Two neighbouring rotors on the right of a 128 g toy quadcopter need a shield that stops a flat palm and takes bumps against walls, yet lets air in and comes off by hand when a propeller is changed. From the floor midway between the four rotors (x forward, y left, z up), their axes are at (±38, −45), the 59 mm propellers reach z = 23.1 at the blades and 24.3 at the hubs, and each duct's rim has an outer radius of 37.6 mm, its top at z = 23.5 and its underside at z = 20. The rim's top is flat only from a radius of 36 mm, where the inlet begins to curve down, out to 37.1 mm, where a 0.5 mm bevel breaks its outer edge. Where the two rims meet, a deck level with their tops joins them, and a hollow of 6.8 mm radius about (0, −67.5) rounds the corner outside. Below the rim the frame leaves notches 5.3 mm wide, down to z = 18.7, at 21°, −52° and −134° from straight ahead on the front duct and mirrored on the rear one; yearly need is 100,000.

The guard has to snap on and off repeatedly, so I choose PP, which bends without cracking, and mould both covers as one piece.

A band 1 mm thick follows the outside of both rims with 0.15 mm clearance and rests on their tops. Its lip reaches in to a radius of 36.1 mm, which gives it a seat 1 mm wide. A lip that ended at 36.9 mm would find only 0.2 mm of flat rim, of which the clearance can take 0.15 mm. Six clips hang from it into the frame's notches, and each barb hooks 0.6 mm under the rim. The band's lip is notched above every barb, so the mould forms the hook from above and below without a slide.

Over each rotor a ring of 16.3 mm mean radius stands at z = 29.8. Three spokes cross it and four more run down to the band. Ribs only 1.5 mm thick leave most of the inlet open, and they stay more than 4 mm above blades and hub. The openings stop a palm, not a finger. The four outer spokes widen where they leave the ring, which spreads the bending there.

The model, in build123d:

```python
"""Right guard."""

import math
from functools import cache
from build123d import *

SHUT_OFF = 3.2
SPLIT_Z = 20  # underside of the ducts' rims
ROTOR_X, ROTOR_Y = 38, 45
RIM_R, RIM_Z = 37.6, 23.5
THROAT_R = 31
CROTCH_Y, CROTCH_R = 67.5, 6.8
GUARD_X, GUARD_RING_R, GUARD_Z, GUARD_RING_D, GUARD_RIB_D = 37, 16.3, 29.8, 1.7, 1.5
GUARD_DOME = [(17.8, GUARD_Z), (24, 29.3), (30, 28.1), (34.5, 26.4), (37.8, 24.0)]  # radius, height
INNER_SPOKES = (189, -35, 67)
SPOKE_BLEND = [(-0.1, 2.3, 0.66), (1.1, 1.3, 0.64), (2.2, 0.85, 0.58), (3.4, 0.5, 0.42)]  # where a spoke leaves the ring: how far out, half width, half height
OUTER_SPOKES = [(189, 183), (-35, -28), (34, 30), (106, 116)]  # angle on the ring, angle on the rim
BAND_R, BAND_LIP_R, BAND_Z, BAND_END, BRIDGE_X = (37.75, 38.75), 36.1, (21.6, 24.6), -30, 3.4  # the lip lies on the rims' flat top, from 36 to 37.1
CLIP_ANGLES, CLIP_ARC, CLIP_W, CLIP_R, BARB_R, CLIP_Z = (-21, 52, 134), 8, 5.2, 0.8, 37, 18.8


def tan(degrees):
    return math.tan(math.radians(degrees))


def polar(r, degrees, x=0, y=0):
    return x + r * math.cos(math.radians(degrees)), y + r * math.sin(math.radians(degrees))


def outline(corners):
    """A face through corners (x, y), rounded where a corner is (x, y, radius)."""
    points = [Vector(*c[:2]) for c in corners]
    if sum(a.cross(b).Z for a, b in zip(points, points[1:] + points[:1])) < 0:
        return outline(corners[::-1])
    turns = []
    for k, corner in enumerate(corners):
        at, radius = points[k], corner[2] if len(corner) > 2 else 0
        back, on = (points[k - 1] - at).normalized(), (points[(k + 1) % len(points)] - at).normalized()
        half = math.radians(back.get_angle(on)) / 2
        reach = radius / math.tan(half)
        turns.append((at + back * reach, at + (back + on).normalized() * (radius / math.sin(half) - radius), at + on * reach) if radius else (at,))
    edges = []
    for turn, following in zip(turns, turns[1:] + turns[:1]):
        if len(turn) > 1:
            edges.append(Edge.make_three_point_arc(*turn))
        if (following[0] - turn[-1]).length > 1e-6:
            edges.append(Edge.make_line(turn[-1], following[0]))
    return Face(Wire(edges))


def inset(corners, by):
    """The same outline, so much smaller all round."""
    points = [Vector(*c[:2]) for c in corners]
    way = 1 if sum(a.cross(b).Z for a, b in zip(points, points[1:] + points[:1])) > 0 else -1
    moved = []
    for k, corner in enumerate(corners):
        a, b = (points[k] - points[k - 1]).normalized(), (points[(k + 1) % len(points)] - points[k]).normalized()
        at = points[k] + Vector(-a.Y - b.Y, a.X + b.X) * (way * by / (1 + a.dot(b)))
        radius = max(corner[2] - math.copysign(1, way * a.cross(b).Z) * by, 0.2) if len(corner) > 2 and corner[2] else 0
        moved.append((at.X, at.Y, radius))
    return moved


def both_sides(half):
    """A whole outline from its right half."""
    return [*half, *[(-c[0], *c[1:]) for c in half[::-1]]]


def box(x0, x1, y0, y1, r=0):
    return [(x0, y0, r), (x1, y0, r), (x1, y1, r), (x0, y1, r)]


def centred(x, y, w, h, r=0):
    return box(x - w / 2, x + w / 2, y - h / 2, y + h / 2, r)


def slab(corners, z0, z1, draft=0, plane=Plane.XY):
    """An outline at z0, drawn to z1; with draft it narrows on the way."""
    start = Pos(0, 0, z0) * outline(corners)
    if not draft:
        return plane * Solid.extrude(start, (0, 0, z1 - z0))
    end = Pos(0, 0, z1) * outline(inset(corners, abs(z1 - z0) * tan(draft)))
    return plane * Solid.make_loft([start.outer_wire(), end.outer_wire()], ruled=True)


def across_y(corners, y0, y1):
    """An outline (x, z), drawn from y0 to y1."""
    return slab(corners, -y0, -y1, plane=Plane.XZ)


def across_x(corners, x0, x1, draft=0):
    """An outline (y, z), drawn from x0 to x1."""
    return slab(corners, x0, x1, draft, Plane.YZ)


def turned(corners, x=0, y=0, start=0, arc=360):
    """A section (radius, z) revolved about the upright through x, y."""
    return Pos(x, y) * Rot(0, 0, start) * Solid.revolve(Plane.XZ * outline(corners), arc, Axis.Z)


def post(x, y, z0, z1, d, draft=0):
    """A round boss or pin of diameter d at z0; with draft it thickens toward z1."""
    return turned([(0, z0), (d / 2, z0), (d / 2 + abs(z1 - z0) * tan(draft), z1), (0, z1)], x, y)


def two(shape, plane=Plane.XZ):
    return [shape, shape.mirror(plane)]


SUB = Mode.SUBTRACT


def dome_z(r):
    """The height of the guard's ribs at this distance from the rotor's axis."""
    if r <= GUARD_DOME[0][0]:
        return GUARD_Z
    return sum(z * math.prod((r - other) / (at - other) for other, _ in GUARD_DOME if other != at) for at, z in GUARD_DOME)


def guard_plan(r, crotch):
    """Both ducts' outline at radius r, blended where they meet."""
    with BuildSketch() as plan:
        add(outline(both_sides([(8, ROTOR_Y - 3), (8, CROTCH_Y - 2.5)])))
        with Locations((0, CROTCH_Y)):
            Circle(crotch, mode=SUB)
        with Locations((ROTOR_X, ROTOR_Y), (-ROTOR_X, ROTOR_Y)):
            Circle(r)
    return plan.sketch


def clip_notch(angle):
    """In the band's lip, over a barb."""
    low, high = SPLIT_Z - 0.05, 26
    lean = (high - low) * tan(SHUT_OFF)
    notch = turned([(BAND_LIP_R - 0.2, low), (BAND_R[0] - 0.05, low), (BAND_R[0] + 0.07, high), (BAND_LIP_R - 0.2 - lean, high)], start=-CLIP_ARC, arc=2 * CLIP_ARC)
    return Pos(ROTOR_X, ROTOR_Y) * Rot(0, 0, angle) * (notch & across_x(both_sides([(CLIP_W / 2, low), (CLIP_W / 2 + lean, high)]), THROAT_R, BAND_R[1]))


def guard_cage():
    """Ring, hub and spokes over the front left duct."""
    half = GUARD_RING_D / 2
    blend = Solid.make_loft([Wire([Edge.make_ellipse(w, h, Plane.YZ.offset(out))]) for out, w, h in SPOKE_BLEND])
    with BuildPart() as cage:
        add(turned(centred(GUARD_RING_R, GUARD_Z, GUARD_RING_D, GUARD_RING_D, half - 0.2), GUARD_X, ROTOR_Y, 270))
        add(turned([(0, GUARD_Z - half + 0.05), (1.05, GUARD_Z - half + 0.05, 0.6), (1.05, GUARD_Z + half - 0.05, 0.6), (0, GUARD_Z + half - 0.05)], GUARD_X, ROTOR_Y))
        for angle in INNER_SPOKES:
            add(Pos(GUARD_X, ROTOR_Y, GUARD_Z) * Rot(0, 0, angle) * Rot(0, 90, 0) * post(0, 0, 0.45, GUARD_RING_R - 0.1, GUARD_RIB_D))
        for on_ring, on_rim in OUTER_SPOKES:
            a, b = Vector(polar(GUARD_RING_R + 0.1, on_ring, GUARD_X, ROTOR_Y)), Vector(polar(GUARD_DOME[-1][0] - 0.3, on_rim, ROTOR_X, ROTOR_Y))
            points = [a + (b - a) * (k / 6) for k in range(7)]
            path = Edge.make_spline([(p.X, p.Y, dome_z(math.hypot(p.X - ROTOR_X, p.Y - ROTOR_Y))) for p in points])
            add(Solid.sweep(Face(Wire.make_circle(GUARD_RIB_D / 2, Plane(path @ 0, z_dir=path % 0))), path))
            run = (b - a).normalized()
            add(Pos(a.X, a.Y, GUARD_Z) * Rot(0, 0, math.degrees(math.atan2(run.Y, run.X))) * blend)
            if b.X < BRIDGE_X:  # a web ties this spoke to the bridge between the ducts
                reach = (b.X - BRIDGE_X) / run.X
                add(Pos(b) * Rot(0, 0, math.degrees(math.atan2(-run.Y, -run.X))) * across_y([(0.4, RIM_Z + 0.4), (reach + 0.3, RIM_Z + 0.4), (reach + 0.3, dome_z(GUARD_DOME[-1][0] - 0.6 - reach)), (0.4, BAND_Z[1] - 0.2)], 0.03 - GUARD_RIB_D / 2, GUARD_RIB_D / 2 - 0.03))
    return cage.part


@cache
def make_left_guard():
    with BuildPart() as guard:
        # the band lies on the rims and hangs over them
        extrude(guard_plan(BAND_R[1], CROTCH_R - 1.1).moved(Pos(0, 0, BAND_Z[0])), BAND_Z[1] - BAND_Z[0], dir=(0, 0, 1))
        chamfer(guard.edges().group_by(Axis.Z)[-1], 0.4)
        extrude(guard_plan(BAND_R[0], CROTCH_R - 0.1).moved(Pos(0, 0, RIM_Z)), 5, dir=(0, 0, -1), mode=SUB)
        add(two(post(ROTOR_X, ROTOR_Y, 15, 30, 2 * BAND_LIP_R) - slab(box(0, BRIDGE_X, 0, 80), 15, 30), Plane.YZ), mode=SUB)
        add(slab(both_sides([(60, 0), polar(45, BAND_END, ROTOR_X, ROTOR_Y), (ROTOR_X, ROTOR_Y), (8, ROTOR_Y - 3.2)]), 15, 30), mode=SUB)
        add(slab(box(-5, 5, ROTOR_Y - 4, ROTOR_Y + 6), 15, RIM_Z), mode=SUB)
        # each clip is flush with the band, and curls in to end just under the duct's rim
        clip = [(BAND_R[0] + 0.1, BAND_Z[0] + 1), (BAND_R[1] - 0.2, BAND_Z[0] + 1), (BAND_R[1], BAND_Z[0]), (BAND_R[1] - 0.2, SPLIT_Z - 0.3, 2), (RIM_R + 0.35, CLIP_Z), (RIM_R - 0.15, CLIP_Z),
                (BARB_R + 0.03, SPLIT_Z - 0.45), (BARB_R, SPLIT_Z), (BAND_R[0] - 0.2, SPLIT_Z)]
        for angle in CLIP_ANGLES:
            flanks = Pos(ROTOR_X, ROTOR_Y) * Rot(0, 0, angle) * across_x(both_sides([(CLIP_W / 2 - 0.15, CLIP_Z - 0.05, CLIP_R), (CLIP_W / 2, BAND_Z[1])]), THROAT_R, BAND_R[1] + 1)
            add(two(turned(clip, ROTOR_X, ROTOR_Y, angle - CLIP_ARC, 2 * CLIP_ARC) & flanks, Plane.YZ))
            add(two(clip_notch(angle), Plane.YZ), mode=SUB)
        add(two(guard_cage(), Plane.YZ))
    return guard.part


with BuildPart() as guard:
    add(mirror(make_left_guard(), Plane.XZ, mode=Mode.PRIVATE))

result = guard.part
```
